The welded steel chassis of an outdoor patrol robot has its suspension pivots low on the inside of both side plates, and needs a cross tie just in front of them and another just behind. The plates stand 442 mm apart on a flat floor, with a weld along each inner corner. When the robot turns on the spot, each wheel tries to tip its side plate with up to 120 N m in the tie's plane. Brake cables cross 83 mm above the floor. Spray that gets in must still run along the floor to the drains. 120 ties are needed a year.

The tie has to be stiff in one plane only, so a flat plate on edge does it: 3 mm mild steel, laser-cut, welded to the floor and both side plates, and powder-coated with the chassis. It is 442 mm long and 76 mm high, which leaves 7 mm under the brake cables.

Both lower corners are clipped by 12 mm. That clears the welds between floor and side plates, so the plate sits flat, and leaves two gaps through which water passes. The clip shortens the joint to each side plate to 64 mm. If the plate took the whole 120 N m there, the stress would be 120,000/(3 × 64²/6) = 59 MPa, a quarter of the steel's yield. It needs no folds and no holes, and it is the same either way round.

The part in CadQuery (millimetres):

```python
"""Pivot wall. Ties the side plates together beside the pivot blocks; its clipped corners clear the floor's welds and let water pass"""

import cadquery as cq

SIDE_X = 226
SIDE_T = 5
TUB_T = 3
INNER_X = SIDE_X - SIDE_T
WALL_H = 76


def across(points):
    """The same points on the other side of the centre plane."""
    return [(-x, y) for x, y in points]


half = [(INNER_X - 12, 0), (INNER_X, 12), (INNER_X, WALL_H)]
result = (
    cq.Workplane("XY")
    .polyline(half + across(half)[::-1])
    .close()
    .extrude(TUB_T / 2, both=True)
)
```
